In a motor-driven vacuum capacitor this part lifts a hollow shaft by 20.5 mm as a stainless M6 × 1 screw turns in it at up to 600 rpm, greased, at up to 125 °C and for a million strokes; 2,000 a year. With the shaft down, heights from the top of its fixed guide (18 mm bore, the lower stop) are: shaft end −0.5 mm, tapped M14 × 1 for 19 mm; the screw's full thread −8.8 to +25 mm; the roof of a 21 mm bore, the upper stop, +26.5 mm. It carries a light-blocking flag, 1.5 mm thick, from 6.5 to 14 mm off the axis and +2.5 to +6 mm high. The pull is 110 to 190 N, or 480 N stalled at the roof, the height on the shaft needs 0.5 mm of trim either way (the flag may point to any of four sides, 90° apart, as the cap with its sensor can be set round to match), and about 23 cm³ of air must pass in each 2 s stroke.

The thread's wear decides the material: tin bronze runs well on a stainless steel screw under grease. Both threads and the stop face are turned in one chucking, so the nut pulls straight.

The M6 thread is 12 mm long. At the top of the stroke 10.5 mm of it is engaged, about 95 mm² of flank, so 190 N gives 2 MPa and a stall 5 MPa.

A 20 mm flange overlaps the guide's bore by 1 mm all round except at the two spanner flats. It is 6 mm high because the roof leaves 26.5 − 20.5 mm; so it makes both stops.

The M14 × 1 tail is 17 mm long. A quarter turn shifts the nut by 0.25 mm, and the relief under the flange lets it close on the shaft.

The tail would plug the shaft, so a 1.5 mm vent runs beside the screw into the tail's 11 mm bore. The air moves at under 7 m/s. Opposite the vent, a 1.6 mm slot, 3.5 mm deep, takes the flag.

The model, in FreeCAD:

```python
"""Nut."""

import FreeCAD as App
import Part
from FreeCAD import Vector

NUT_VENT_D = 1.5
NUT_VENT_AT = 4.6
NUT_D, NUT_H, NUT_FLATS = 20, 6, 18
TAIL_D = 14
TAIL_L = 17
NUT_THREAD, TAIL_BORE = 12, 11
RELIEF_L, RELIEF_DEPTH = 2, 0.7
FLAG_H = 3.5
FLAG_SEAT = 1.6
FLAG_FROM = 6.5
SCREW_D = 6


def boss(d, z0, z1):
    """A cylinder on the axis of the part."""
    return Part.makeCylinder(d / 2, z1 - z0, Vector(0, 0, z0))


tail = boss(TAIL_D, -TAIL_L, -RELIEF_L)  # M14 x 1
tail = tail.makeChamfer(RELIEF_DEPTH, [e for e in tail.Edges
                                       if abs(e.CenterOfMass.z + TAIL_L) < 1e-4])
nut = boss(NUT_D, 0, NUT_H).multiFuse([
    boss(TAIL_D - 2 * RELIEF_DEPTH, -RELIEF_L, 0),
    tail,
]).removeSplitter()
nut = nut.common(Part.makeBox(NUT_FLATS, 2 * NUT_D, 2 * NUT_D,
                              Vector(-NUT_FLATS / 2, -NUT_D, -NUT_D)))
nut = nut.cut(boss(SCREW_D, -TAIL_L, NUT_H))  # M6
nut = nut.cut(boss(TAIL_BORE, -TAIL_L, NUT_H - NUT_THREAD))
nut = nut.cut(boss(NUT_VENT_D, -TAIL_L, NUT_H).translated(Vector(0, -NUT_VENT_AT, 0)))

# The flag's seat, round at its inner end and open at the rim
r = FLAG_SEAT / 2
inner_left = Vector(-r, FLAG_FROM, NUT_H)
inner_right = Vector(r, FLAG_FROM, NUT_H)
outer_left = Vector(-r, NUT_D, NUT_H)
outer_right = Vector(r, NUT_D, NUT_H)
seat = Part.Wire([
    Part.Arc(inner_left, Vector(0, FLAG_FROM - r, NUT_H), inner_right).toShape(),
    Part.LineSegment(inner_right, outer_right).toShape(),
    Part.LineSegment(outer_right, outer_left).toShape(),
    Part.LineSegment(outer_left, inner_left).toShape(),
])
nut = nut.cut(Part.Face(seat).extrude(Vector(0, 0, -FLAG_H)))

result = nut.removeSplitter()
Part.show(result)
```
